A safety laser scanner of 0.8 kg looks out of a warehouse robot's nose and needs a mount that keeps it level on the chassis floor. With the datum on the floor under the middle of the scanner's rear face and x pointing forward, the scanner is 80 mm wide and deep, its underside is 37 mm up, and its plugs reach 52 mm to each side. Its rear face has four M4 threads, 30 mm either side of the middle, at heights of 48 and 76 mm. The floor has two M5 threads at x = 28, 60 mm to each side. A pivot pin ends only 8 mm behind the scanner. The robot runs indoors at up to 1.26 m/s over small floor joints, and 300 are built a year.

With 8 mm free at the back, a foot can't point that way, but 37 mm are open under the scanner. So I fold one angle from 3 mm steel: an upright behind the scanner and a foot that runs forward beneath it. Laser cutting and a single bend keep the scanner's level dependent on one angle only.

The upright takes 3 of the 8 mm and is 87 mm high, up to the top of the scanner's housing. The foot is 42 mm long, which puts 11 mm of sheet in front of its screws.

The width of 138 mm follows from the floor's threads at ±60, with 9 mm left outside each. There the screws lie beyond the plugs, where a key reaches them from above with the scanner in place. Holes of 6 mm for M5 and 4.5 for M4 leave a little play to set the scanner straight. It is zinc plated.

CAD program (CadQuery, mm):

```python
"""Scanner bracket.

x = 0 is the upright's rear face, 3 behind the scanner's, z = 0 is the chassis floor, and x points forward.
SCAN_X, SCANNER_Z, SCANNER_HOLES and SCANNER_FEET are places in the robot, whose nose points to -x and whose heights count from the ground.
"""

import cadquery as cq


def grid(x, y, at=(0, 0)):
    """Four places, x and y to either side of a point."""
    return [(at[0] + i * x, at[1] + j * y) for i in (-1, 1) for j in (-1, 1)]


SIDES = (-1, 1)  # left and right, or nose and tail
CLEAR = {3: 3.4, 4: 4.5, 5: 5.5, 6: 6.6, 8: 9.0}  # clearance holes
SCAN_X = -422
SCANNER = 80
SCANNER_BASE = 50
SCANNER_Z = 70
SCANNER_HOLES = grid(30, 14, (0, SCANNER_Z + SCANNER_BASE / 2))  # y and z
GROUND = 25
BASE_T = 8
FLOOR = GROUND + BASE_T
BRACKET_T = 3
SCANNER_FEET = [(-410, s * 60) for s in SIDES]


def angle_bracket(t, foot, height, width, foot_holes, bend=1):
    """An upright whose outer face is x = 0, on a foot that points to +x; bend is the inner radius, in thicknesses."""
    return (
        cq.Workplane("XZ")
        .polyline([(0, 0), (foot, 0), (foot, t), (t, t), (t, height), (0, height)])
        .close()
        .extrude(width / 2, both=True)
        .edges(cq.selectors.NearestToPointSelector((0, 0, 0)))
        .fillet((bend + 1) * t)
        .edges(cq.selectors.NearestToPointSelector((t, 0, t)))
        .fillet(bend * t)
        .copyWorkplane(cq.Workplane("XY"))
        .pushPoints(foot_holes)
        .circle(3)
        .cutThruAll()
    )


back = SCAN_X + SCANNER / 2 + BRACKET_T
blank = angle_bracket(BRACKET_T, 42, SCANNER_Z + SCANNER_BASE - FLOOR, 138, [(back - x, y) for x, y in SCANNER_FEET])
bracket = (
    blank.copyWorkplane(cq.Workplane("YZ"))
    .pushPoints([(y, z - FLOOR) for y, z in SCANNER_HOLES])
    .circle(CLEAR[4] / 2)
    .cutThruAll()
)

result = bracket
```
